In a pneumatic gripper this piece turns 7.25 mm of upward piston travel into outward travel of three jaws, at 60°, 180° and 300°, and pulls them back with 495 N of axial force each at 8 bar. Taking the head's underside as datum, the head is guided in a 28 mm bore beneath a cover 14.6 mm up; the jaws, 17.40 mm wide, have undersides at 1.93 mm, where the floors of their T-slots start 18.8 mm from the axis and lean inward at 35° from upright; each slot is 10.8 x 2.5 mm with round edges, a 4.7 mm throat and 3.7 mm lips. The bore is open to the jaws' channels; with the jaws closed, as measured here, the hooks dip into wells in the channels' floors, 12 mm wide, reaching 20 mm from the axis and down to the datum. Below, a 12.7 mm sealed rod seats in the piston 14.85 mm down and takes its #10-32 screw; 500 a year, greased once, with friction 0.08.

Small hooks under repeated load call for strong steel: pre-hardened 42CrMo4, turned, with the head and hooks milled. The rod is ground to 12.675 mm, and 0.012 mm of hard chrome a side brings it to 12.7 mm.

The head is 7 mm high, which clears the cover by 0.37 mm at full travel. Each hook is 10.5 x 2.42 mm, leaving 0.08 mm of play in its slot before plating. Its neck is 2.2 mm wide, because two 1.25 mm root radii use up the rest of the throat.

The shoulders stop in an upright face 1.5 mm below the top, so they end on the hook's full thickness. When closed they bear over 4.4 mm: 495 / (sin 35° + 0.08 cos 35°) = 775 N on two 1.7 mm strips, or about 52 MPa. A 10 mm pocket lightens the head.

The model, in build123d:

```python
"""Wedge. The origin is the middle of the head's underside."""

from math import cos, radians, sin, tan
from build123d import *

INCH = 25.4
UNF_10 = (0.190 * INCH, INCH / 32, 4.05)
TAP_ROOM = 1.7  # pitches of drilled hole under a blind thread
DRILL_POINT = 140
SEAL_LEAD = 30  # degrees, on the steps that squeeze a seal as it goes in
HEIGHT = 1.815 * INCH
JAW_STROKE = 0.2 * INCH
JAW_1 = 180
JAW_ANGLES = [JAW_1 + 120 * k for k in range(3)]
WEDGE_ANGLE = 35  # from the piston's axis; greased (friction 0.08), each jaw grips with 380 N and spreads with 407 N at 5.5 bar
PISTON_STROKE = JAW_STROKE / tan(radians(WEDGE_ANGLE))
JAW_H = 5 / 8 * INCH
CHANNEL_W = 11 / 16 * INCH
JAW_PLAY = 0.06  # hard anodising takes 0.025 of it; each jaw is matched to its channel
JAW_W = CHANNEL_W - JAW_PLAY
RAMP_R = 18.8  # where the slot's floor leaves the underside of a closed jaw
SLOT_W, SLOT_T = 10.8, 2.5  # both edges are fully round, so that the lips have no sharp root
THROAT_W, LIP_T = 4.7, 3.7
HOOK_PLAY = 0.08  # between the faces that push and pull
HOOK_GAP = 0.15  # beside the hook's head
ROOT_R = 1.25  # the wedge's inside corners; the room beside the neck holds grease
BEVEL_GAP, FLANK_GAP = 0.55, 0.3  # between the wedge and the jaw's inner end
HOOK_W, HOOK_T = SLOT_W - 2 * HOOK_GAP, SLOT_T - HOOK_PLAY
NECK_W = THROAT_W - 2 * ROOT_R
BAY_W = JAW_W + 2 * FLANK_GAP  # the room for a jaw between two lobes of the wedge
BAY_DEPTH = SLOT_T + LIP_T + BEVEL_GAP  # from the slot's floor
FLOOR_Z = HEIGHT - JAW_H
ROOF_Z = 23.5
GUIDE_D, GUIDE_LEAD = 28, 0.5  # three pads of this bore stand between the channels and guide the wedge's head
CHAMBER_Z = 28.3  # the closed wedge lands here
PISTON_Z = 7.3
HUB_H = ROOF_Z - PISTON_STROKE - PISTON_Z  # the hub lands on the roof when the jaws are open
PILOT_DEPTH = 2.8
WEDGE_H = 7
LOBE_D = GUIDE_D - 0.08  # anodising and chrome leave 0.03 of play
ARM_W, ARM_L, NOSE_R = 11, 18.8, 3  # the arm's rounded tip leads its hook into the jaw
TRIM_R, TRIM_DEPTH = 13.3, 2.5  # the shoulders are cut back at the top, so that a tilted jaw bears on the hook's full thickness
TRIM_L, TRIM_NECK_W = 6, NECK_W + 0.2  # each cut stops short of the neck
ROD_D = INCH / 2 - 0.025  # half an inch over the chrome
ROD_END_Z = PISTON_Z + HUB_H - PILOT_DEPTH
ROD_L = CHAMBER_Z - ROD_END_Z
ROD_CHAMFER = 0.8
RELIEF_D, RELIEF_R = 12.2, 0.5  # run-out for the grinding wheel
ROD_THREAD_DEPTH = 10.5
WEDGE_POCKET_D, WEDGE_POCKET_DEPTH = 10, 5  # lightens the head


def polar(r, angle, z=0):
    return (r * cos(radians(angle)), r * sin(radians(angle)), z)


def slant(angle=0):
    """The way a hook slides in its slot: up and inward."""
    return polar(-sin(radians(WEDGE_ANGLE)), angle, cos(radians(WEDGE_ANGLE)))


def ramp_plane(x, z, angle=0):
    """A plane across a hook: x runs across the jaw, and y from the slot's floor toward its throat."""
    return Plane(polar(x, angle, z), x_dir=polar(1, angle + 90), z_dir=slant(angle))


def tap_drill_depth(thread, depth):
    return depth + TAP_ROOM * thread[1]


def point_length(d):
    return d / 2 / tan(radians(DRILL_POINT / 2))


def blind_hole(steps, lead=0):
    """The room of a stepped hole under z = 0: (diameter, depth) for each step, then the drill's point."""
    outline, z = [(0, 0)], 0
    for d, depth in steps:
        outline += [(d / 2 + lead, 0), (d / 2, -lead)] if lead and not z else [(d / 2, z)]
        z = -depth
        outline.append((d / 2, z))
    outline.append((0, z - point_length(steps[-1][0])))
    return Solid.revolve(Face(Wire.make_polygon([(r, 0, z) for r, z in outline])), 360, Axis.Z)


def tapped_hole(thread, depth, lead=0):
    return blind_hole([(thread[0], depth), (thread[2], tap_drill_depth(thread, depth))], lead)


rod, lobe = ROD_D / 2, LOBE_D / 2
with BuildPart() as wedge:
    # The head: a disc that runs in the body's guide, with three arms
    with BuildSketch(Plane.XY.offset(GUIDE_LEAD)):
        Circle(lobe)
        with PolarLocations(ARM_L / 2, 3, JAW_1):
            RectangleRounded(ARM_L, ARM_W, NOSE_R)
    extrude(amount=WEDGE_H - GUIDE_LEAD)
    # The rod, and the head's landing face with its lead-in
    with BuildSketch(Plane.XZ):
        Polygon((0, GUIDE_LEAD), (0, -ROD_L), (rod - ROD_CHAMFER * tan(radians(SEAL_LEAD)), -ROD_L), (rod, ROD_CHAMFER - ROD_L),
                (rod, -RELIEF_R), (RELIEF_D / 2 + RELIEF_R, 0), (lobe - GUIDE_LEAD, 0), (lobe, GUIDE_LEAD), align=None)
        with Locations((RELIEF_D / 2 + RELIEF_R, -RELIEF_R)):
            Circle(RELIEF_R, mode=Mode.SUBTRACT)
    revolve(axis=Axis.Z)
    # A slanted bay for each jaw leaves a T-hook standing: its face opens the jaw, its shoulders close it
    for angle in JAW_ANGLES:
        with BuildSketch(ramp_plane(RAMP_R, FLOOR_Z - CHAMBER_Z, angle)) as bay:
            Rectangle(BAY_W, 2 * BAY_DEPTH)
            with Locations((0, SLOT_T / 2)):
                SlotOverall(HOOK_W, HOOK_T, mode=Mode.SUBTRACT)
                Rectangle(NECK_W, BAY_DEPTH, align=(Align.CENTER, Align.MIN), mode=Mode.SUBTRACT)
            neck_corners = bay.vertices().filter_by_position(Axis.X, -NECK_W, NECK_W).filter_by(lambda v: v.Y > SLOT_T / 2)
            fillet({*neck_corners, *bay.vertices().group_by(Axis.Y)[-1]}, ROOT_R)
        extrude(amount=ARM_L, both=True, mode=Mode.SUBTRACT)
    # Each shoulder ends in an upright face under the top, with no feather edge
    with BuildSketch(Plane.XY.offset(WEDGE_H)):
        with PolarLocations(TRIM_R - ROOT_R, 3, JAW_1):
            with GridLocations(0, TRIM_NECK_W + TRIM_L, 1, 2):
                SlotOverall(TRIM_L, 2 * ROOT_R, rotation=90)
    extrude(amount=-TRIM_DEPTH, mode=Mode.SUBTRACT)
    with Locations((0, 0, WEDGE_H)):
        add(blind_hole([(WEDGE_POCKET_D, WEDGE_POCKET_DEPTH)]), mode=Mode.SUBTRACT)
    with Locations(Plane((0, 0, -ROD_L), z_dir=(0, 0, -1))):
        add(tapped_hole(UNF_10, ROD_THREAD_DEPTH), mode=Mode.SUBTRACT)

result = wedge.part
```
